- Turns against a fixed brass tongue and draws a threaded clamping cage upwards.
- Datum: the tongue's top face, z 0, on the screw's axis.
- Cage: M5×0.8 thread through 4.25 mm of roof, from z 0.5 when open; it rises 7.2.
- Plastic collar above: bore 8, underside at z 16.25. The screw must stay captive beneath it.
- Undone to the end, the cage must stop on the screw. Otherwise the screw climbs and its head pushes the plastic shell off.
- The screw is run into the cage from above before assembly, and stays in it for good.
- Driven through the bore with a No. 2 cross or a flat blade: 2.5 N m, with 100 N of push.
- Dry switchboard; three per device, 300,000 a year.

Headed and thread-rolled wire suits a screw made in this number, and C10C heads well. It stays unhardened, as a case would also harden the point's 0.8 mm wall, which would then crack when flared. Cold worked to about 420 MPa, the thread's 4 mm core twists off only near 4 N m, against the 2.5 N m needed. Zinc protects it.

The shank is 13.2 mm long. The raised cage's roof ends at z 11.95, so the thread still reaches through it. The head is 9 mm across, which cannot pass the 8 mm bore, and 2.8 mm high. Its top at z 16 leaves 0.25 mm under the collar. A cross recess 2.2 mm deep and a slot 1.2 mm deep take either driver.

The tip does the captive work. It is headed as a hollow point, 4 mm outside and 2.4 mm inside, which passes the M5 thread. Once through the cage it is flared to a bead 6 mm across and 1 mm high. The cage comes down onto this bead and stops, so the screw cannot climb unless it is forced past about 3 N m, where the bead shears off round the 4 mm point. A bead 0.5 mm high would shear off at about 1.5 N m: a driver that gives the tightening torque of 2.5 N m in reverse could tear it off, and the head would then push the shell off. At 1 mm high, the bead shears over π × 4 × 1 = 12.6 mm², at about 3 kN, and the point's wall holds 3.4 kN, where a 3 mm bore would leave it 2.3 kN; at 0.2 × 5 mm × 3 kN, the limit is about 3 N m. That is for dry zinc. Wax or oil could lower the limit to 0.15 × 5 mm × 3 kN, about 2.3 N m, so none goes on the thread. The cage's designer is asked for a recess 6.4 mm across and 0.5 mm deep under the roof to take the bead, as the cage would otherwise stop 0.5 mm short of fully open; four turns of its thread remain. The model below doesn't include the cage or its recess. The point has to stay soft to flare. The bead also spreads the clamp force on the brass.

The part in build123d (millimetres):

```python
"""Terminal screw."""

from build123d import *

SCREW_D = 5
SCREW_L = 13.2
HEAD_D = 9
HEAD_H = 2.8
BEAD_D, BEAD_H = 6, 1  # the screw's tip, flared in the cage, stops it when undone, so that it can't jack the case open; its upper half needs a recess in the cage
POINT_D, POINT_BORE, POINT_DEPTH = 4, 2.4, 1  # hollow dog point, which passes the M5 hole and flares like a semi-tubular rivet
CROSS, CROSS_W, CROSS_CORE, CROSS_DEPTH, SLOT_DEPTH = 5, 1, (1.5, 3.2), 2.2, 1.2  # No. 2 recess with a conical core; square-ended wings
ON_FLOOR = (Align.CENTER, Align.CENTER, Align.MIN)
flared = True

tip_d = BEAD_D if flared else POINT_D
tip_h = BEAD_H * (BEAD_D**2 - POINT_BORE**2) / (tip_d**2 - POINT_BORE**2)
with BuildPart() as screw:
    with Locations((0, 0, BEAD_H)):
        Cylinder(SCREW_D / 2, SCREW_L - BEAD_H, align=ON_FLOOR)
    with Locations((0, 0, BEAD_H - tip_h)):
        Cylinder(tip_d / 2, tip_h, align=ON_FLOOR)
    with Locations((0, 0, POINT_DEPTH)):
        Cylinder(POINT_BORE / 2, POINT_DEPTH + tip_h, align=(Align.CENTER, Align.CENTER, Align.MAX), mode=Mode.SUBTRACT)
    with Locations((0, 0, SCREW_L)):
        Cylinder(HEAD_D / 2, HEAD_H, align=ON_FLOOR)
    fillet(screw.edges().sort_by(Axis.Z)[-1], 0.3)
    for length, angle, depth in ((CROSS, 0, CROSS_DEPTH), (CROSS, 90, CROSS_DEPTH), (HEAD_D, 0, SLOT_DEPTH)):
        with BuildSketch(Plane.XY.offset(SCREW_L + HEAD_H)):
            Rectangle(length, CROSS_W, rotation=angle)
        extrude(amount=-depth, mode=Mode.SUBTRACT)
    with Locations((0, 0, SCREW_L + HEAD_H - CROSS_DEPTH)):
        Cone(CROSS_CORE[0] / 2, CROSS_CORE[1] / 2, CROSS_DEPTH, align=ON_FLOOR, mode=Mode.SUBTRACT)

result = screw.part
```
